A pair of these holds a camera tray on a 20 mm tube, and must let it slide along the tube for balancing and then grip it. From the tube's axis, the tray's underside lies 12.5 mm up, with 3.2 mm holes 16.5 mm ahead and 16 mm behind, and nothing should hang more than 13 mm below. In a 5 g landing with the camera pointing straight down, each has to resist about 0.8 N m of twist round the tube; 400 a year are needed, for dry outdoor use, and the owner should have to loosen only one screw on each to slide the tray.

A slit collar grips evenly and does not mark the tube. The bore is 20.04 mm, so it slides when loose and closes with hardly any bending. The 3.5 mm slit opens to the rear, across the screw hole 16 mm behind the axis. That one screw holds the tray and also draws the slit shut. The front screw only holds the tray, on a foot 5 mm thick.

With 500 N in the rear screw and a friction of 0.15, the grip is about 500 × 0.15 × 20 = 1.5 N m, against the 0.8 N m needed.

The slit sits above the middle, which leaves the lower ear 6 mm thick under the nut. The ring round the tube is about 2.4 mm thick and stays 12.4 mm below the axis at most. The clamp is 8 mm wide.

It is milled from 6061 bar on a carrier that is faced off afterwards, then drilled in a jig and anodised black.

The part in CadQuery (millimetres):

```python
"""Tube clamp. A slit collar about the tube's axis: the tray lies on +y, and the screw at +x draws the slit shut."""

import cadquery as cq

M3_CLEAR = 3.2
CLAMP_W = 8
CLAMP_R = 12.5
CLAMP_BORE = 20.04
CLAMP_FILLET = 1.8
CLAMP_SLIT, CLAMP_SLIT_AT = 3.5, 2.25  # above the middle, to leave the ear 6 thick
CLAMP_HOLES, CLAMP_EDGE, CLAMP_FOOT, CLAMP_EAR = (-16.5, 16), 4, 5, 5.5


def clamp_body():
    front, rear = CLAMP_HOLES[0] - CLAMP_EDGE, CLAMP_HOLES[1] + CLAMP_EDGE
    plate = (
        cq.Workplane("XY")
        .polyline([(front, CLAMP_R), (front, CLAMP_R - CLAMP_FOOT), (0, CLAMP_R - CLAMP_FOOT),
                   (0, -CLAMP_EAR), (rear, -CLAMP_EAR), (rear, CLAMP_R)])
        .close()
        .extrude(CLAMP_W / 2, both=True)
    )
    return (
        cq.Workplane("XY")
        .circle(CLAMP_R - 0.1)
        .extrude(CLAMP_W / 2, both=True)
        .union(plate)
        .edges("|Z")
        .fillet(CLAMP_FILLET)
    )


bore = cq.Workplane("XY").circle(CLAMP_BORE / 2).extrude(CLAMP_W, both=True)
slit = (
    cq.Workplane("XY")
    .box(2 * CLAMP_R, CLAMP_SLIT, 2 * CLAMP_W, centered=(False, True, True))
    .translate((0, CLAMP_SLIT_AT, 0))
)
holes = (
    cq.Workplane("XZ")
    .pushPoints([(x, 0) for x in CLAMP_HOLES])
    .circle(M3_CLEAR / 2)
    .extrude(2 * CLAMP_R, both=True)
)

result = clamp_body().cut(bore).cut(slit).cut(holes)
```
